- One of three equal blades of a solar-driven toy windmill, plugged into a wheel that serves as the hub.
- Datum: the wheel's axis and back face, z forward.
- Wheel: 20 mm across. A web from z 1.9 to 3.5 has 3.08 mm square holes at radius 6.2; a low rib on each of their four sides leaves 2.95 mm between opposite ribs, to grip a peg. Behind it, the rim has a notch 4.35 mm wide in line with each hole. The central hub's radius is 2.7 mm.
- Stand: its top lies 127 mm below the axis.
- Drive: 0.2 mN m at stall; a few hundred rpm expected.
- Children push the blades in and pull them out repeatedly.
- The piece must stay under 155 mm long.
- 600,000 a year.

So little torque sets the size. At a given speed, drag torque grows with about the fourth power of radius, so I stop at 88 mm although the stand would allow 127. The blade is a flat 1.3 mm plate, pitched at 19° and widest near the root, where drag costs least.

A single peg would let it twist. The root therefore holds at two places: a 3 mm square peg goes through the web, and a 4.4 mm wide block is pinched in the rim's notch. At 300 rpm a blade of about 1.5 g pulls outward with only 0.0015 × 0.045 × 31.4² = 0.07 N, so these fits need no latch.

A tapering rib, 17 mm long, stiffens the plate where it leaves the block. ABS fits the push joints, and the mould opens along the peg.

CAD program (OpenSCAD, mm):

```openscad
// Windmill blade, drawn in its place on the large wheel; a square peg on the root enters the wheel's web.

$fn = 96;
eps = 0.01;

LEAD = 0.3;  // lead-in chamfer
LARGE_WHEEL = [20.0, 5.2, 6.2, 3.0, 9.0];
WHEEL_WEB = [1.9, 3.5];
BLADE_ROOT = 4.4;
BLADE_PITCH = 19.0;
BLADE_THICK = 1.3;
BLADE_TIP = 88.0;
BLADE_OUTLINE = [[10.4, -4.4], [BLADE_TIP, -4.4], [BLADE_TIP, 4.8], [24, 13.0], [10.4, 4.4]];
BLADE_CORNERS = [1.0, 4.4, 5.0, 14.0, 1.0];  // corner radii of the outline
BLADE_EDGE = 0.4;  // rounding of the blade's edges
BLADE_Z = 0.9;

ARC_STEPS = 24;  // segments in each corner of the outline

hole_radius = LARGE_WHEEL[2];
hole = LARGE_WHEEL[3];

function both(half) = [-half, half];
function around(middle, size) = [middle - size / 2, middle + size / 2];
function unit(v) = v / norm(v);

// Centre of the arc with radius r that rounds corner p between its neighbours a and b.
function arc_centre(a, p, b, r) =
    let (u = unit(a - p), v = unit(b - p))
    p + (u + v) * r / abs(cross(u, v));

// Points of a convex, counterclockwise outline with rounded corners, drawn in by the inset.
function rounded(outline, corners, inset = 0) =
    let (n = len(outline))
    [for (i = [0 : n - 1])
        let (
            a = outline[(i + n - 1) % n],
            p = outline[i],
            b = outline[(i + 1) % n],
            centre = arc_centre(a, p, b, corners[i]),
            d = unit(p - a),
            e = unit(b - p),
            start = atan2(d[1], d[0]) - 90,
            turn = acos(d * e)
        )
        for (k = [0 : ARC_STEPS])
            let (angle = start + turn * k / ARC_STEPS)
            centre + (corners[i] - inset) * [cos(angle), sin(angle)]];

// A block between the limits x, y and z, with rounded upright edges and a chamfer round its top.
module slab(x, y, z, radius, lead = 0) {
    hull()
        for (cx = [x[0] + radius, x[1] - radius], cy = [y[0] + radius, y[1] - radius])
            translate([cx, cy, z[0]]) {
                cylinder(h = z[1] - z[0] - lead, r = radius);
                if (lead > 0)
                    cylinder(h = z[1] - z[0], r = radius - lead);
            }
}

// A flat blade with rounded edges, set at its pitch.
module vane(outline, corners, pitch, z, thick) {
    translate([0, 0, z])
        rotate([-pitch, 0, 0])
            hull()
                for (step = [0 : 12])
                    let (angle = step * 90 / 12)
                    linear_extrude(height = thick - 2 * BLADE_EDGE * (1 - sin(angle)), center = true)
                        polygon(rounded(outline, corners, BLADE_EDGE * (1 - cos(angle))));
}

module blade() {
    union() {
        vane(BLADE_OUTLINE, BLADE_CORNERS, BLADE_PITCH, BLADE_Z, BLADE_THICK);

        translate([BLADE_OUTLINE[0][0], 0, BLADE_Z])
            rotate([0, 90, 0])
                cylinder(h = 17, r1 = 1.8, r2 = 0.55);

        slab([hole_radius - 2.0, BLADE_OUTLINE[0][0] + 1.6], both(BLADE_ROOT / 2),
             [-0.4, WHEEL_WEB[0]], radius = 0.6);

        slab(around(hole_radius, hole), both(hole / 2),
             [WHEEL_WEB[0] - eps, WHEEL_WEB[1] + 0.7], radius = 0.62, lead = LEAD);
    }
}

blade();
```
